Four posts hold up the rear cover of an AGV. Make one design serve all of them.

Each stands on the base plate, on two M4 threads set 22 mm apart along the vehicle. The cover's underside is 181 mm above that plate. One M5 screw comes down through the cover, midway between the two threads but 30 mm to one side: outboard at two posts, to stay clear of a turning disc above the deck, and inboard at the other two. Nobody can reach under the cover to hold a nut.

Two of the posts also carry a lamp board, upright and facing outboard, on two M3 points 24 mm apart and 156 mm above the base plate.

Someone leaning on the cover puts up to 150 N on one post. That makes 1,200 posts a year.

The 30 mm step between the foot's threads and the cover's screw suggests a Z. The foot points one way, the head the other, and the upright stands midway, 15 mm from each.

I laser-cut it from 2 mm galvanised sheet, which needs no coating afterwards, and bend it twice. With 150 N on the head the upright bends with 150 × 15 = 2.25 N m. It is 40 mm wide, and the 31.6 mm left beside the lamp holes carry that at 107 MPa.

The head has a 6.4 mm hole for a pressed-in M5 nut, so the cover's screw goes in from above with one tool. The foot has two 4.5 mm holes.

The upright has two 4.2 mm holes for pressed-in M3 standoffs, 24 mm apart. Every post gets them, though only two carry lamps, so there is a single blank and it fits either side.

The model, in CadQuery:

```python
"""Rear post. z is up from the ground under the wheels, so the base plate's top, where the foot stands, is at z = 30 (FLOOR_Z). x runs along the vehicle."""

import cadquery as cq

CLEARANCE = {3: 3.4, 4: 4.5, 5: 5.5, 6: 6.6, 8: 9}  # ISO 273 holes
CLINCH_HOLE = {3: 4.2, 4: 5.4, 5: 6.4}
SHELL_WALL = 4
DECK_Z = {1: 175, -1: 215}
DECK_T = 5
DECK_UNDER = DECK_Z[1] - SHELL_WALL - DECK_T
BASE_Z = 25
BASE_T = 5
FLOOR_Z = BASE_Z + BASE_T
BRACKET_T = 2
POST_W, POST_FOOT, POST_HEAD = 40, 25, 25
POST_TOP = {1: DECK_UNDER, -1: DECK_Z[-1] - SHELL_WALL}
POST_SCREWS, POST_SCREW_OFFSET = 22, 15
LAMP_HOLES = 24
LAMP_DROP = 29


def bend(y, z, radius, body):
    """Round the edge along x at this y and z."""
    edge = cq.selectors.NearestToPointSelector((0, y, z))
    return body.edges("|X").edges(edge).fillet(radius)


end = -1
low, high = FLOOR_Z, POST_TOP[end]
half = BRACKET_T / 2

post = (
    cq.Workplane("YZ")
    .polyline(
        [
            (POST_FOOT, low),
            (-half, low),
            (-half, high - BRACKET_T),
            (-POST_HEAD, high - BRACKET_T),
            (-POST_HEAD, high),
            (half, high),
            (half, low + BRACKET_T),
            (POST_FOOT, low + BRACKET_T),
        ]
    )
    .close()
    .extrude(POST_W / 2, both=True)
)

# Inner bend radii are one thickness
post = bend(half, low + BRACKET_T, BRACKET_T, post)
post = bend(-half, high - BRACKET_T, BRACKET_T, post)
post = bend(-half, low, 2 * BRACKET_T, post)
post = bend(half, high, 2 * BRACKET_T, post)

post = (
    post.copyWorkplane(cq.Workplane("XY", origin=(0, 0, FLOOR_Z + BRACKET_T)))
    .pushPoints([(k * POST_SCREWS / 2, POST_SCREW_OFFSET) for k in (1, -1)])
    .hole(CLEARANCE[4])
    .copyWorkplane(cq.Workplane("XY", origin=(0, 0, POST_TOP[end])))
    .pushPoints([(0, -POST_SCREW_OFFSET)])
    .hole(CLINCH_HOLE[5])
    .copyWorkplane(cq.Workplane("XZ", origin=(0, -half, 0)))
    .pushPoints([(k * LAMP_HOLES / 2, DECK_Z[end] - LAMP_DROP) for k in (1, -1)])
    .hole(CLINCH_HOLE[3])
)

result = post
```
